We need the catch that stops a small winch's ratchet from running back. Five a year, indoors, dry.

Datum: the catch's axle, a 1 mm wire. x runs level toward the ratchet, y up, z along the axle.
- Ratchet, also of resin: centre at (17.3, -1.5), 24 teeth, tip radius 14, root radius 12.5, from z 0 to 3.5.
- The flank to catch runs from (7.7, 6.5) at the root to (6.7, 7.7) at the tip. The next tip stands at (4.8, 4.9).
- Side walls leave 0.3 mm free at each side of the ratchet's width. Above the axle, the space behind is open to z -3.4.
- A torsion spring sits on the axle behind the catch. Its free leg, 0.3 mm wire and 4.8 mm long, points 75° above x and pushes toward the ratchet. Its centre line passes 0.8 mm from the axle's centre, on the ratchet's side. With float it lies between z -0.3 and -1.7.

Worst push from the tooth: 25 N, with the winch stalled in reverse.

The tooth's push should go into the axle and not turn the catch. The nose's face leans 1.2° off the flank, so it meets the tooth at the tip, about 10 mm from the axle. The line of force passes 1.6 mm from the axle's centre, on the side that lifts the nose out. The body is still mostly in compression, and friction and the spring keep it in: without the spring's help that takes a friction of 1.6 / 10 = 0.16, and dry resin on resin gives 0.2 or more. Grease could bring it below that, so keep it off the teeth and the nose.

So the push does turn the catch as drawn, and the nose's face must change to lean the other way. With its outer corner at `nose - TOOTH_RAKE` instead of `nose - 2 * TOOTH_RAKE` it leans 4° off the flank, and the nose's own tip bears, near the tooth's root. The line of force then passes 0.2 mm from the axle's centre, which takes a friction of only 0.2 / 10 = 0.02.

It is as thick as the ratchet, 3.5 mm, so the full tooth width bears. The underside is cut back to pass just clear of the next tooth's tip. A 2 mm radius boss surrounds a 1.2 mm bore, which turns freely on the wire.

The spring needs something to press on. A peg 1.4 mm thick stands 2.8 mm out of the back, long enough to stay under the spring's leg wherever both have floated, and short of the rear wall.

It is a resin print: five small odd profiles don't pay for a tool. Printed flat with the peg on top, its outline is true and the push runs along the layers.

The model, in CadQuery:

```python
"""Pawl. Origin on its axle."""

import math
import cadquery as cq


def polar(radius, angle, origin=(0, 0)):
    return (origin[0] + radius * math.cos(math.radians(angle)), origin[1] + radius * math.sin(math.radians(angle)))


def turned(point, angle, origin=(0, 0)):
    return polar(point[1], angle + 90, polar(point[0], angle, origin))


RATCHET_T = 3.5
RATCHET_R = 14
RATCHET_ROOT_R = 12.5
RATCHET_TEETH = 24
TOOTH_RAKE = 1
PAWL_AT = (-17.3, 1.5)
PAWL_NOSE_ANGLE = 140
PAWL_BOSS_R = 2
PAWL_AXLE_D = 1
PAWL_SPRING_WIRE = 0.3
PAWL_SPRING_R = 0.8
PAWL_SPRING_ANGLE = 75
PEG_D, PEG_L, PEG_AT = 1.4, 2.8, 4
PEG = turned((PEG_AT, -PAWL_SPRING_R - PAWL_SPRING_WIRE / 2 - PEG_D / 2), PAWL_SPRING_ANGLE, PAWL_AT)


nose, step = PAWL_NOSE_ANGLE, 360 / RATCHET_TEETH
around_wheel = [(RATCHET_ROOT_R + 0.3, nose), (RATCHET_R + 1.8, nose - 2 * TOOTH_RAKE), (RATCHET_R + 3.3, nose + 10), (RATCHET_R + 4.8, nose + 2 * step),
                (RATCHET_R + 1.8, nose + 2 * step), (RATCHET_R + 0.05, nose + step - 2 * TOOTH_RAKE)]
wheel_center = (-PAWL_AT[0], -PAWL_AT[1])

boss = cq.Workplane("XY").circle(PAWL_BOSS_R).extrude(RATCHET_T)
axle_hole = cq.Workplane("XY").circle(PAWL_AXLE_D / 2 + 0.1).extrude(RATCHET_T)
peg = (
    cq.Workplane("XY")
    .moveTo(PEG[0] - PAWL_AT[0], PEG[1] - PAWL_AT[1])  # the spring presses here
    .circle(PEG_D / 2)
    .extrude(-PEG_L)
)

pawl = (
    cq.Workplane("XY")
    .polyline([polar(*point, origin=wheel_center) for point in around_wheel])
    .close()
    .extrude(RATCHET_T)
    .union(boss)
    .cut(axle_hole)
    .union(peg)
)

result = pawl
```
